A candlestick's cup stands on a slim upright that should pass for a flower stem. Heights are from the upright's lower end.

- Lower end: stands on the floor of a 5.1 mm bore, 15 mm deep.
- Upper end: carries the underside of the cup's floor at 163 mm. A spring socket's floor lies on the cup's; together they are 1.1 mm thick, and both have a 3.2 mm hole.
- Both floors must be held for good, and the holes closed against liquid wax. The candle's end is 1.9 mm above the socket's floor.
- Petal layers with 5.2 mm holes slide on from below, are fixed, and brace the cup.
- Two wires are welded alongside from 15 mm to at least 89 mm and share the bending there.
- Load: 98 N down with 17 N sideways, at 198 mm.
- A candle may burn out in the socket.
- Quantity: 2,000 a year.

Drawn S235 rod of 5 mm fits the bore and the petals' holes as it comes, so only the top end is machined. It is sawn, and a 3 mm peg is turned on it. The shoulder left at 163 mm carries the cup, so the push goes straight down the rod at 5 MPa.

In the rod, bending is worst at 89 mm, where the wires may stop helping: 17.4 N x 109 mm / 12.3 mm³ = 154 MPa, against a yield of 235 MPa. The peg alone would see 230 MPa at the cup, so it relies on the petals' bracing.

The peg passes through both floors and is riveted over them, to a head 5 mm across and 1 mm high. That covers the 3.2 mm holes, stays 0.9 mm below the candle and, unlike glue or soft solder, doesn't let go in the heat. The head takes about 2.8 mm of peg beyond the floors.

CAD program (FreeCAD, mm):

```python
"""Stem."""

import FreeCAD as App
import Part
from FreeCAD import Vector

SHEET = 0.6  # the cup's floor
NECK_Z = 39
RING_H = 3
WAIST_H = 2
BEAD_H = 9
SEAT_H = 1
COLLAR_Z = NECK_Z - SEAT_H
COLLAR_H = RING_H + WAIST_H + BEAD_H
STEM_Z = COLLAR_Z + COLLAR_H
STEM_D = 5
HEIGHT = 250
CUP_H = 35
CUP_Z = HEIGHT - CUP_H
FINGER_T = 0.5
PEG_D, PEG_H, RIVET_D, RIVET_H = 3, SHEET + FINGER_T, 5, 1  # the stem's end is riveted over cup and socket
riveted = True

tail = (RIVET_D, RIVET_H) if riveted else (PEG_D, RIVET_H * (RIVET_D / PEG_D) ** 2)
tail_d, tail_h = tail

peg_z = CUP_Z - STEM_Z
stem = Part.makeCylinder(STEM_D / 2, peg_z)
peg = Part.makeCylinder(PEG_D / 2, PEG_H, Vector(0, 0, peg_z))
end = Part.makeCylinder(tail_d / 2, tail_h, Vector(0, 0, peg_z + PEG_H))
stem = stem.multiFuse([peg, end]).removeSplitter()

result = stem
Part.show(result)
```
